Four of these hold the two shells of a pool robot together, and the owner opens them with a fingertip, so 200,000 are needed a year. Measured from its pivot, a fixed 5 mm bar across a 37 mm wide recess, the latch must hold down an upright ledge 2.8 mm thick, centred over the bar with its top 15 mm above; the wall behind is 7 mm inboard at the bar and 5.5 mm at the ledge, the floor between ledge and wall lies as little as 1.3 mm under the ledge's top, the upper shell's underside passes as little as 5.2 mm above the pivot, and nothing may stand more than 7.5 mm outboard when shut. It swings out by 90°, must not open by itself, carries up to 100 N upward from the ledge, lives in chlorinated water and must be replaceable without tools.

Holding and staying shut are separate jobs here, so I give them separate features. A rigid hook, 3.2 mm thick and 34.6 mm wide, carries the load. A spring finger behind it only stops the latch from swinging open.

The finger's 1.2 mm tooth rides over the ledge on a 28° ramp and lets go on a 56° one. Over a free length of 22 mm it strains by 1.5 × 3.0 × 1.2/22² = 1.1%, which acetal repeats easily. The most stressed neck, on average 2.2 mm, sees about 20 MPa at 100 N.

A spring jaw, 16 mm wide, snaps over the bar through a 4.3 mm mouth, so the latch pulls off for replacement. A heel meets the recess wall at 90°. The piece is moulded along its pivot, with one slide for the finger lip's hollow.

The model, in FreeCAD:

```python
"""Latch. +x points away from the robot. The hook carries the load; the finger only keeps the latch from swinging open."""

import math
import FreeCAD as App
import Part
from FreeCAD import Vector

LEAST_DRAFT = 0.6
LATCH_W = 34.6
BAR_D = 5
LATCH_TOP = 23
LATCH_FACE = 4.4
LATCH_T = 2.3
BARREL_R = 6.6
HEEL = 7
HEEL_W = 3.4
CATCH_H = 15
CATCH_PLAY = 0.03
HOOK_TIP = -0.7
HOOK_T = 3.2
CLIP_BORE, CLIP_MOUTH, CLIP_END, CLIP_ROOT, CLIP_W, CLIP_T, CLIP_SLIT = 5.2, 4.3, -3.2, 4.2, 16, 1.3, 1  # spring jaw that snaps over the bar
FINGER_X, FINGER_W, FINGER_ROOT, FINGER_RISE, BRIDGE_T, TOOTH, TOOTH_W = -3.5, 3.6, -7.5, 0.35, 2.7, 1.2, 5  # spring finger that snaps behind the ledge


def tan(degrees):
    return math.tan(math.radians(degrees))


def xz(points, y=0):
    return [Vector(x, y, z) for x, z in points]


def drafted(outline, y0, y1, draft):
    """A prism of outline() at y0, whose sides lean in toward y1."""
    sections = ((y0, 0), (y1, -abs(y1 - y0) * tan(draft)))
    return Part.makeLoft([outline(grow).translated(Vector(0, y, 0)) for y, grow in sections], True, True)


def clip_lip(grow, side):
    """One lip of the clip's mouth, from the bore out to the end of its lead-in."""
    bore, mouth = CLIP_BORE / 2 - grow, CLIP_MOUTH / 2 - grow
    throat = -math.sqrt(bore**2 - mouth**2)
    return [(x, side * z) for x, z in ((throat, mouth), (throat - 0.6, mouth), (CLIP_END - grow, mouth + 0.7))]


def latch_outline(grow=0):
    """The latch from the side: finger lip, hook, plate, barrel, fixed jaw and the heel that stops it. The origin is on the pivot."""
    face, back, bore, root = LATCH_FACE + grow, LATCH_FACE - LATCH_T - grow, CLIP_BORE / 2 - grow, CLIP_ROOT - grow
    under, over, tip = CATCH_H + CATCH_PLAY - grow, CATCH_H + HOOK_T + grow, HOOK_TIP - grow
    roof, sill, jaw = bore + CLIP_T + CLIP_SLIT, CLIP_BORE / 2 - CLIP_SLIT + grow, -BAR_D / 2 - 1.7 - grow
    lip = [(face, 11), (face, LATCH_TOP + grow), (back, LATCH_TOP + grow)]
    hook = [(back, over), (tip, over), (tip, under + 0.4), (tip + 0.6, under), (back, under)]
    recess = [(back, roof), (root, roof), (root, sill), (math.sqrt(bore**2 - sill**2), sill)]
    fixed_jaw = [*clip_lip(grow, -1), (CLIP_END - grow, jaw), (-grow, jaw - 0.8), (-grow, -HEEL - grow), (HEEL_W + grow, -HEEL - grow)]
    edges = Part.makePolygon(xz(lip + hook + recess)).Edges
    edges.append(Part.Arc(*xz([recess[-1], (bore, 0), fixed_jaw[0]])).toShape())
    edges += Part.makePolygon(xz(fixed_jaw)).Edges
    edges.append(Part.Arc(*xz([fixed_jaw[-1], (BARREL_R + grow, 1), lip[0]])).toShape())
    return Part.Wire(edges)


def spring_jaw_outline(grow=0):
    under, over = CLIP_BORE / 2 - grow, CLIP_BORE / 2 + CLIP_T + grow
    points = [*clip_lip(grow, 1)[::-1], (-0.7, under), (CLIP_ROOT + 1, under), (CLIP_ROOT + 1, over), (CLIP_END - grow, over)]
    return Part.makePolygon(xz(points + points[:1]))


inner, outer, end = FINGER_X - FINGER_W / 2, FINGER_X + FINGER_W / 2, LATCH_W / 2
top = CATCH_H + HOOK_T
parts = []
for outline, width in ((latch_outline, LATCH_W), (spring_jaw_outline, CLIP_W)):
    parts += [drafted(outline, 0, side * width / 2, LEAST_DRAFT) for side in (1, -1)]
# Cheeks of the lip
for y in (-end, end - 1.8):
    parts.append(Part.makeBox(3, 1.8, LATCH_TOP - CATCH_H - 1.7, Vector(-0.1, y, CATCH_H + 1.5)))
# The finger runs from a bridge at one end of the hook to the other end
finger = [(-end, CATCH_H + FINGER_RISE), (end, CATCH_H), (end, top), (-end, top)]
finger = Part.makePolygon([Vector(inner, y, z) for y, z in finger + finger[:1]])
parts.append(Part.Face(finger).extrude(Vector(FINGER_W, 0, 0)))
parts.append(Part.makeBox(HOOK_TIP - outer + 0.5, end + FINGER_ROOT, BRIDGE_T, Vector(outer, -end, top - BRIDGE_T)))
# Its tooth rides over the ledge on a 28 degree ramp, and lets go on one of 56
tooth = [(inner, CATCH_H), (outer - 1.3, CATCH_H - TOOTH), (outer - 0.8, CATCH_H - TOOTH), (outer, CATCH_H), (outer, top), (inner, top)]
tooth = Part.makePolygon(xz(tooth + tooth[:1], end))
parts.append(Part.Face(tooth).extrude(Vector(0, -TOOTH_W, 0)))

latch = parts[0]
for part in parts[1:]:
    latch = latch.fuse(part)

result = latch.removeSplitter()
Part.show(result)
```
